A pin rises between two conveyor rollers to keep a tote from sliding off. We need the pin itself. Heights are from the ceiling of the chamber in its guide, in mm.

- The guide has a 12 mm bore from 0 to 17 and, below the ceiling, a chamber of 21.5 diameter. The pin's upward travel ends against the ceiling.
- A coil spring, 17.6 inside and 20 outside, lifts the pin from below with up to 17 N.
- A solenoid plunger pulls it down by 25. With the pin up, the plunger's end face is at −28; it has an M6 thread, 13 deep.
- The roller tops are at 25.5. Raised, the pin must stand at least 15 above them; lowered, at least 3 below.

The conveyor can press the tote against the raised pin with 230 N. Dust, no lubrication. 200 a year.

Everything on this pin is round, so it is turned in one piece. I choose 303 stainless: it machines freely and needs no coating, which sliding in the guide would wear off.

The shank is 11.8 mm, 0.2 mm under the bore. A collar, 20.5 x 4 mm, stops against the chamber's ceiling and is the spring's seat; it clears the chamber by 0.5 mm all round. Below it, 24 mm of shank inside the spring reaches the plunger's face. There an M6 end, 10 mm long with an undercut, lets the shoulder seat squarely.

Above the collar the pin is 46 mm long. Raised, it stands 20.5 mm above the rollers; lowered, 4.5 mm below. A 1.5 mm chamfer leads the tip.

The tote pushes near the tip, 27.5 mm above the guide: 230 x 27.5 / 161 mm³ gives 39 MPa, far below the steel's yield strength.

CAD program (CadQuery, mm):

```python
"""Stop pin. Z is up, from the collar's underside; with the pin raised, the chamber's ceiling is at z = 4."""

import cadquery as cq

STOP_PIN_D = 12
STOP_PLAY = 0.2
STOP_COLLAR, STOP_NECK, STOP_TIP, STOP_THREAD = (20.5, 4), 24, 46, 10
FRONT = "XZ"


def half_section(*corners):
    """Corners (diameter, z) of a turned piece."""
    return cq.Workplane(FRONT).polyline([(d / 2, z) for d, z in corners]).close()


d, (collar, t), end = STOP_PIN_D - STOP_PLAY, STOP_COLLAR, -STOP_NECK - STOP_THREAD
pin = half_section(
    (0, end), (4.4, end), (6, end + 0.8), (6, -STOP_NECK - 2), (4.6, -STOP_NECK - 2), (4.6, -STOP_NECK),
    (d, -STOP_NECK), (d, 0), (collar, 0), (collar, t),
    (d, t), (d, t + STOP_TIP - 1.5), (d - 3, t + STOP_TIP), (0, t + STOP_TIP),
).revolve(360, (0, 0, 0), (0, 1, 0))

result = pin
```
